In a floor robot the suction fan's exhaust has to reach the slots in the front bumper without blowing dust about inside. Places are given as (right of the centreline, ahead of the wheel axle), heights from the top of the chassis floor.

The fan housing's flat underside is at height 32. Its outlet there spans 42.6 to 54 by 39 to 55.4 mm. The battery's wall stands at 38.2 right, and a brush drive begins at 58 right. The slots span 49 to 98 right and heights 16 to 38, in a curved band of 155 mm inside radius about the robot's centre; it moves 4 mm inward on a bump. A post of 7.6 mm with a pilot for a 2.9 mm screw stands at 35, 108.5, its top at 30.4. Two screw bosses of 6.4 mm rise 7 mm from the floor at 47.5, 72 and at 58, 118. A charging contact's recess, 5.6 mm deep, opens in the floor from 23.4 to 42.6 right and 113.1 to 124.9 ahead.

The air is slightly warm and has passed the filter. Volume: 100,000 a year.

There are 19.8 mm between battery and brush drive, so the duct is 17.4 mm wide there and uses the full height of 32 mm. Inside, 13.2 × 30.4 mm gives 400 mm², less 45 where the first boss stands in the duct. The 355 left are 1.9 times the fan's outlet of 187, so the air slows down after the turn.

The duct has no bottom. The chassis floor closes it, and the mould opens straight up and down without a slide. From 96 ahead the wall nearer the centreline leans right, to 46 at the open end, and so passes the charging contact's recess on solid floor. If it leaned only from 110 ahead, to 42.5 right, it would cross that recess, and a slit of up to 1.4 mm, some 7 mm² in all, would let air out under it. It is moulded in ABS, with a 1.6 mm roof and walls of 2.1 mm at the top that thin to about 1.4 at the floor through draft.

Past the battery it flares to some 32 mm toward the slots. Its open end stays within a radius of about 140 mm, so the bumper can move in by 4 mm without touching. The gap left there, 15 to 17 mm at rest, lets some air stray sideways, and upward too, as the slots reach 6 mm above the duct.

The hole in the roof matches the fan's outlet, and the fan housing lies flat on it. One ear, level with the post, takes a single screw.

The part in FreeCAD (millimetres):

```python
"""Exhaust duct. Right of the centreline is -x, ahead of the wheel axle is -y, and the top of the chassis floor is at z = 18."""

import math
import FreeCAD as App
import Part
from FreeCAD import Vector

THIN = 1.6
DRAFT = 0.6
THIN_R = 0.8
BIG_HOLE = 3.3
FLOOR_TOP = 18
FAN_AT = (-16, -22)
SCROLL_Z = 50
THROAT = 26
THROAT_END = -34
EXHAUST_EAR = (-35, -108.5)


def drafted(outline, z0, z1, draft=DRAFT):
    """A solid of a counterclockwise outline from z0 to z1, which narrows toward z1 by the draft."""
    inset = abs(z1 - z0) * math.tan(math.radians(draft))
    start = [Vector(x, y, z0) for x, y in outline]
    normals = []
    for k, a in enumerate(start):
        along = start[(k + 1) % len(start)] - a
        normals.append(Vector(-along.y, along.x, 0).normalize())
    end = []
    for k, a in enumerate(start):
        n, m = normals[k - 1], normals[k]
        end.append(a + (n + m) * (inset / (1 + n.dot(m))) + Vector(0, 0, z1 - z0))
    faces = [Part.Face(Part.makePolygon(ring + ring[:1])) for ring in (start, end)]
    for k in range(len(start)):
        j = (k + 1) % len(start)
        faces.append(Part.Face(Part.makePolygon([start[k], start[j], end[j], end[k], start[k]])))
    return Part.makeSolid(Part.makeShell(faces))


def blend(solid, r):
    """Rounds the sharp inside corners of what is built so far."""
    corners = []
    for edge in solid.Edges:
        faces = solid.ancestorsOfType(edge, Part.Face)
        if len(faces) != 2:
            continue
        at = edge.valueAt((edge.FirstParameter + edge.LastParameter) / 2)
        n, m = [f.normalAt(*f.Surface.parameter(at)) for f in faces]
        # in front of one face and behind the other, there is material only at an inside corner
        if solid.isInside(at + (n - m) * 0.05, 1e-6, False):
            corners.append(edge)
    return solid.makeFillet(r, corners)


def exhaust_outline(grow=0):
    """Beside the battery bay, then clear of the charging contact's recess and flaring toward the vent; it is open at the front."""
    inner, outer, out = -39 + grow, -56.4 - grow, 0 if grow >= 0 else 4
    return [(inner, -36.5 + grow), (outer, -36.5 + grow), (outer, -103 + grow * 0.4), (-74 - grow - out * 0.8, -117 + grow * 0.6 - out * 0.64), (-46 + grow - out * 0.2, -132 - out), (inner, -96)]


def make_ear():
    """The screw ear, with a round end and drafted sides."""
    x, y = EXHAUST_EAR
    r = 7.6 / 2
    low_r = r - THIN * math.tan(math.radians(DRAFT))
    low = SCROLL_Z - THIN
    tip = Part.makeCone(low_r, r, THIN, Vector(x, y, low), Vector(0, 0, 1), 180)
    tip.rotate(Vector(x, y, 0), Vector(0, 0, 1), -90)
    section = Part.makePolygon([
        Vector(x, y - low_r, low),
        Vector(x, y + low_r, low),
        Vector(x, y + r, SCROLL_Z),
        Vector(x, y - r, SCROLL_Z),
        Vector(x, y - low_r, low),
    ])
    return tip.fuse(Part.Face(section).extrude(Vector(-8, 0, 0))).removeSplitter()


def fan_outlet():
    width, length = 12 - 0.6, -17 - (THROAT_END + 0.6)
    corner = Vector(FAN_AT[0] - THROAT - 12, FAN_AT[1] + THROAT_END + 0.6, SCROLL_Z - THIN - THIN_R)
    box = Part.makeBox(width, length, THIN + THIN_R, corner)
    return box.makeFillet(1, [e for e in box.Edges if e.BoundBox.ZLength > 1])


def make_exhaust_duct():
    duct = drafted(exhaust_outline(), SCROLL_Z, FLOOR_TOP)
    duct = duct.fuse(make_ear()).removeSplitter()
    duct = duct.cut(drafted(exhaust_outline(-2.1), SCROLL_Z - THIN, FLOOR_TOP, -DRAFT)).removeSplitter()
    duct = blend(duct.Solids[0], THIN_R)
    duct = duct.cut(fan_outlet())
    duct = duct.cut(Part.makeCylinder(BIG_HOLE / 2, THIN, Vector(*EXHAUST_EAR, SCROLL_Z - THIN)))
    return duct.removeSplitter()


result = make_exhaust_duct()
Part.show(result)
```
